A model flying wing without undercarriage needs a belly. It is the lower half of the body round the wing's middle, and the part that meets the grass.

Take the wing's leading edge as datum, with heights from its chord plane. The wing here has a 455 mm chord, is 300 mm wide, and its underside drops to 18 mm below the plane. The upper half of the body meets yours at the plane ahead of the wing; behind the wing, each half stops 1.2 mm short of it. Its outline runs from 226 mm ahead to 480 mm behind, 300 mm wide, narrowing from the leading edge to 200 mm at the nose. Two 6 x 30 mm dowels join the halves, 90 mm ahead and 85 mm to each side, half their length in each.

The upper half has a bay 100 mm wide that ends 162 mm ahead of the datum. A camera there must see straight down. Behind it, the belly must cover the wing's underside. A groove 2.4 mm wide and 1.2 mm deep follows the upper half's centreline round the nose and down the bay's front wall, and yours carries it on. Yearly need: 20.

The belly takes every landing, so it is expanded polypropylene foam, light and able to recover from a dent.

It is 30 mm deep, which leaves nearly 12 mm of foam under the lowest part of the wing. The underside is flat from 64 mm ahead of the datum to 300 mm behind, to slide on, and then curves up to the tail. Bevels 50 mm wide and 8 mm high take the corner off each flank, where the foam thins to just under 4 mm.

For the camera, a slot as wide as the bay above goes right through, from 162 mm ahead to 15 mm behind the leading edge. Behind that the belly is closed.

A mould is out of reach for 20 a year, so the half is routed: first the saddle, slot and dowel holes from the parting face, then the outside on a former that supports the thin middle. The dowel holes are 6.3 mm wide and 16 mm deep, with room for glue.

The model, in CadQuery:

```python
"""Pod bottom: the belly.

x points to the nose and y to the left, from the wing's leading edge; z = 0 is the underside, 30 mm below the chord plane.
"""

from math import cos, radians, sin
import cadquery as cq

POD_W = 300  # also the span of the straight centre section
ROOT_CHORD = 455
CHORD_Z = 30  # root chord line above the belly
EDGE_T = 2  # trailing edge
LOWER_POLES = [(0, 0), (0, -3), (10, -5), (38, -4.5), (70, -3), (100, 0)]
ROOT_Y = POD_W / 2
NOSE_X = 226
NOSE_W = 200
TAIL_X = -480
TAIL_T = 20
POD_H = 87
NOSE_ARCS = [(14, 20), (250, 3)]  # from the tip: radius, slope at its end
FLAT_END_X = -300  # where the flat of the belly ends
BEVEL_W = 50
BEVEL_H = 8
BELLY_SLOT = (-15, 162, 100)  # rear x, front x, width; ends under the wing; the belly is closed behind it
BAY_R = 4.5  # corners
KERF_W = 2.4  # the groove on the centreline, round the nose and down the slot's front wall
KERF_DEPTH = KERF_W / 2
DOWEL_D = 6
DOWEL_L = 30
DOWEL_X, DOWEL_Y = 90, 85
GLUE_PLAY = 0.3  # of holes over the dowels glued into them
SADDLE_PLAY = 0.2  # glue line between the pod and the centre section
DOWEL_HOLE_DEPTH = DOWEL_L / 2 + 1


def saddle_poles():
    """Poles (x, z) of the pod's saddle: the root section, a glue line further out."""
    poles = []
    for k, (along, high) in enumerate(LOWER_POLES):
        x = -ROOT_CHORD * along / 100
        z = CHORD_Z + ROOT_CHORD * high / 100 - EDGE_T / 2 * along / 100
        poles.append((x + SADDLE_PLAY * (k < 3), z - SADDLE_PLAY * (k > 0)))
    return poles


def nose_line():
    """The belly line from the tip to the flat: (x, z, slope) of each point, and the radius that leads to it."""
    x, z, slope = NOSE_X, CHORD_Z, 90
    line = [(x, z, slope, 0)]
    for radius, end in [*NOSE_ARCS, (None, 0)]:
        radius = radius or z / (1 - cos(radians(slope)))
        x -= radius * (sin(radians(slope)) - sin(radians(end)))
        z -= radius * (cos(radians(end)) - cos(radians(slope)))
        slope = end
        line.append((x, z, slope, radius))
    return line


def kerf_line():
    """The floor of the centreline groove, from the tip to within the long bay, in the form of nose_line."""
    return [(x - KERF_DEPTH * sin(radians(slope)), z + KERF_DEPTH * cos(radians(slope)), slope, radius and radius - KERF_DEPTH)
            for x, z, slope, radius in nose_line()]


def draw_arcs(line):
    """Start a side view with the arcs of a nose line."""
    profile = cq.Workplane("XZ").moveTo(*line[0][:2])
    for x, z, _, radius in line[1:]:
        profile = profile.radiusArc((x, z), radius)
    return profile


saddle = saddle_poles()
run, fall = FLAT_END_X - TAIL_X, CHORD_Z - TAIL_T / 2
bottom = (
    draw_arcs(nose_line())
    .lineTo(FLAT_END_X, 0)
    .radiusArc((TAIL_X, CHORD_Z - TAIL_T / 2), (run**2 + fall**2) / (2 * fall))
    # behind the wing the saddle runs on as the slit between the two tail lips
    .lineTo(TAIL_X, saddle[-1][1])
    .lineTo(*saddle[-1])
    .bezier(saddle[::-1])
    .close()
    .extrude(ROOT_Y, both=True)
)

# tapered nose
nose_taper = (
    cq.Workplane("XY")
    .polyline([(0, ROOT_Y), (NOSE_X, NOSE_W / 2), (NOSE_X, ROOT_Y)])
    .close()
    .extrude(POD_H, both=True)
)
bottom = bottom.cut(nose_taper).cut(nose_taper.mirror("XZ"))

# bevels along both flanks
bevel = (
    cq.Workplane("YZ", origin=(TAIL_X, 0, 0))
    .polyline([(ROOT_Y - 2 * BEVEL_W, -BEVEL_H), (ROOT_Y + BEVEL_W, -BEVEL_H), (ROOT_Y + BEVEL_W, 2 * BEVEL_H)])
    .close()
    .extrude(NOSE_X - TAIL_X)
)
bottom = bottom.cut(bevel).cut(bevel.mirror("XZ"))

# centreline groove round the nose and down the slot's front wall
kerf = kerf_line()
groove = (
    draw_arcs(kerf)
    .lineTo(kerf[-1][0], -1)
    .lineTo(NOSE_X + 1, -1)
    .lineTo(NOSE_X + 1, CHORD_Z)
    .close()
    .extrude(KERF_W / 2, both=True)
)
wall_groove = cq.Workplane("XY").center(BELLY_SLOT[1], 0).circle(KERF_W / 2).extrude(POD_H, both=True)
bottom = bottom.cut(groove).cut(wall_groove)

# dowel holes in the parting face
dowel_holes = (
    cq.Workplane("XY", origin=(0, 0, CHORD_Z))
    .pushPoints([(DOWEL_X, DOWEL_Y), (DOWEL_X, -DOWEL_Y)])
    .circle((DOWEL_D + GLUE_PLAY) / 2)
    .extrude(-DOWEL_HOLE_DEPTH)
)
bottom = bottom.cut(dowel_holes)

rear, front, width = BELLY_SLOT
slot = (
    cq.Workplane("XY", origin=((rear + front) / 2, 0, 0))
    .box(front - rear, width, 2 * POD_H)
    .edges("|Z")
    .fillet(BAY_R)
)
result = bottom.cut(slot)
```
